- The outer cover of a robot's lift column: it hides rails and belt at the back and sides.
- Datum: the back face of the column's spine, y forward; x from the centre; z from the floor; mm.
- Spine: 190 wide, 47 deep at its sides, up to z = 1,680, where a cap closes the column.
- A carriage, 190 wide, runs up and down at y = 77 to 89. Two arms, 14 thick at x = ±77, reach forward from it.
- A fixed front cover fills the middle of the front, between x = ±68.5, at y = 137.
- A hood surrounds the foot from z = 428 to 711; cables enter through the back there, 60 wide, up to z = 458.
- A camera looks out of the back at z = 1,600.
- People lean on it. It must come off upward.
- 100 a year; tooling at most €5,000.

The same section runs the whole height, so I extrude it in 6063: one die, a wall of 3 mm at the back and 4 mm at the sides, sawn to 1,249.5 mm. The front is open, because arms and front cover stand there. Its lips end at x = ±85.5, which leaves slots of 17 mm and 1.5 mm beside each moving arm. The carriage clears the side walls by over 2.5 mm.

An open section spreads and springs when someone leans on it. A rib inside each side therefore stops 0.8 mm short of the spine. That play lets the casing slide down freely. Then four M4 set screws in each rib are run in until they touch the spine, and they steady the sides without drawing them in. Six countersunk M3 screws hold the back.

The lean sets the ribs' place and the sides' thickness. The set screws stand at y = 41, close to the spine's front, and 94 mm of wall runs free in front of them. The wall only rests on the screws, so it also turns over them: 250 N on 300 mm of the front edge bends it in by 250 × 94² × (94 + 41) / (3 × 69,000 × 1,600) = 0.9 mm, and the moving arm is 1.5 mm away. With the screws at y = 22 and sides of 3 mm, the same lean would bend them by 250 × 113² × (113 + 22) / (3 × 69,000 × 675) = 3.1 mm, on to the arm. At y = 41 the column leaves room for screws of 10 mm, whose ends lie below its surface.

A notch at the foot passes the cables, and a 16 mm hole serves the camera. The section narrows toward the front, from about 221 to 192 mm.

The part in FreeCAD (millimetres):

```python
"""Casing. Here y runs backward, and the spine's back face is at y = -13; z is from the floor."""

import math

import FreeCAD as App
import Part
from FreeCAD import Vector

SIDES = (-1, 1)
CLEARANCE = {2: 2.4, 2.5: 2.9, 3: 3.4, 4: 4.5, 5: 5.5, 6: 6.6, 8: 9, 2.9: 3.4, 3.5: 4.1}
SUNK_HEAD_RATIO = 2.24
WALL = 3  # of the casing's back and lips
SIDE_WALL = 4  # people lean on the sides


def span(width, middle=0):
    return (middle - width / 2, middle + width / 2)


def both_sides(half):
    """A symmetric outline from its +x half."""
    return [*half, *[(-p[0], *p[1:]) for p in reversed(half) if p[0]]]


COLUMN_BACK, COLUMN_FRONT, COLUMN_TOP, COLUMN_W, COLUMN_FRONT_W = -10, -150, 1680, 221, 192
CASING_L = 1249.5
REAR_CAMERA_Z = 1600
RAIL_X = 77
SLOT_W = 17
CASING_RIB_Y = -54  # close to the spine's front, so that less wall runs free before the set screws
CASING_RIB_W = 8
CASING_PLAY = 0.8
SPINE_W = 190
SPINE_BACK = COLUMN_BACK - WALL
CABLE_WINDOW_W = 60
CABLE_WINDOW_Z = (410, 458)
CASING_SCREW_D = 3
CASING_SCREWS = [Vector(s * 60, COLUMN_BACK, z) for s in SIDES for z in (760, 1200, 1640)]
CASING_SIDE_SCREW_D, CASING_SIDE_SCREW_L = 4, 10
CASING_SIDE_SCREWS = [(s, z) for s in SIDES for z in range(865, COLUMN_TOP, 260)]


def outline(corners):
    """A face from corners (x, y, fillet radius)."""
    points = [Vector(x, y, 0) for x, y, r in corners]
    arcs = []
    for k, (at, corner) in enumerate(zip(points, corners)):
        r = corner[2]
        before = (points[k - 1] - at).normalize()
        after = (points[(k + 1) % len(points)] - at).normalize()
        half = before.getAngle(after) / 2
        reach = r / math.tan(half)
        middle = at + (before + after).normalize() * (r / math.sin(half) - r)
        arcs.append((at + before * reach, middle, at + after * reach))
    edges = []
    for k, arc in enumerate(arcs):
        edges.append(Part.LineSegment(arcs[k - 1][2], arc[0]).toShape())
        edges.append(Part.Arc(*arc).toShape())
    return Part.Face(Part.Wire(edges))


def box_corners(u, v, r=0):
    return [(u[0], v[0], r), (u[1], v[0], r), (u[1], v[1], r), (u[0], v[1], r)]


def prism(corners, ends):
    """An outline's corners, extruded along z between two places."""
    face = outline(corners)
    face.translate(Vector(0, 0, ends[0]))
    return face.extrude(Vector(0, 0, ends[1] - ends[0]))


def clear_for(d, grip, seats):
    """Clearance holes over the grip, with countersinks."""
    hole, head, floor = CLEARANCE[d], SUNK_HEAD_RATIO * d, -grip - 0.3
    steps = [(0, floor), (hole, floor), (hole, (hole - head) / 2), (head, 0), (0, 0), (0, floor)]
    profile = Part.Face(Part.makePolygon([Vector(w / 2, y, 0) for w, y in steps]))
    solid = profile.revolve(Vector(0, 0, 0), Vector(0, 1, 0), 360)
    return [solid.translated(at) for at in seats]


def column_plan():
    return both_sides([(COLUMN_FRONT_W / 2, COLUMN_FRONT, 4), (COLUMN_W / 2 + 2, COLUMN_BACK, 16)])


def casing_room():
    """The hollow inside the casing; its sides run parallel to the outer ones."""
    lean = (COLUMN_W / 2 + 2 - COLUMN_FRONT_W / 2) / (COLUMN_BACK - COLUMN_FRONT)
    front, back = COLUMN_FRONT_W / 2 + lean * WALL - SIDE_WALL, COLUMN_W / 2 + 2 - lean * WALL - SIDE_WALL
    return both_sides([(front, COLUMN_FRONT + WALL, 0.5), (back, COLUMN_BACK - WALL, 16 - WALL)])


ends = (COLUMN_TOP - CASING_L, COLUMN_TOP)
opening_w = 2 * RAIL_X + SLOT_W
opening = Part.makeBox(opening_w, 4 * WALL, CASING_L, Vector(-opening_w / 2, COLUMN_FRONT - 2 * WALL, ends[0]))
casing = prism(column_plan(), ends).cut(prism(casing_room(), ends)).cut(opening)

ribs = []
for s in SIDES:  # set screws in these ribs are run in until they touch the spine: they steady the legs and can't draw them in
    rib_x = sorted((s * (SPINE_W / 2 + CASING_PLAY), s * (SPINE_W / 2 + CASING_SIDE_SCREW_L + 1)))
    ribs.append(prism(box_corners(rib_x, span(CASING_RIB_W, CASING_RIB_Y), 0.5), ends))
casing = casing.fuse(ribs).removeSplitter()

camera_hole = Part.makeCylinder(16 / 2, WALL, Vector(0, COLUMN_BACK, REAR_CAMERA_Z), Vector(0, -1, 0))

window = Part.makeBox(CABLE_WINDOW_W, WALL, CABLE_WINDOW_Z[1] - CABLE_WINDOW_Z[0], Vector(-CABLE_WINDOW_W / 2, SPINE_BACK, CABLE_WINDOW_Z[0]))
window = window.makeFillet(8, [e for e in window.Edges if abs(e.Length - WALL) < 1e-6])

side_holes = [
    Part.makeCylinder(
        CASING_SIDE_SCREW_D / 2,
        CASING_SIDE_SCREW_L + WALL + 0.5,
        Vector(s * (SPINE_W / 2 - 0.3), CASING_RIB_Y, z),
        Vector(s, 0, 0),
    )
    for s, z in CASING_SIDE_SCREWS
]

casing = casing.cut([camera_hole, window, *clear_for(CASING_SCREW_D, WALL, CASING_SCREWS), *side_holes])

result = casing
Part.show(result)
```
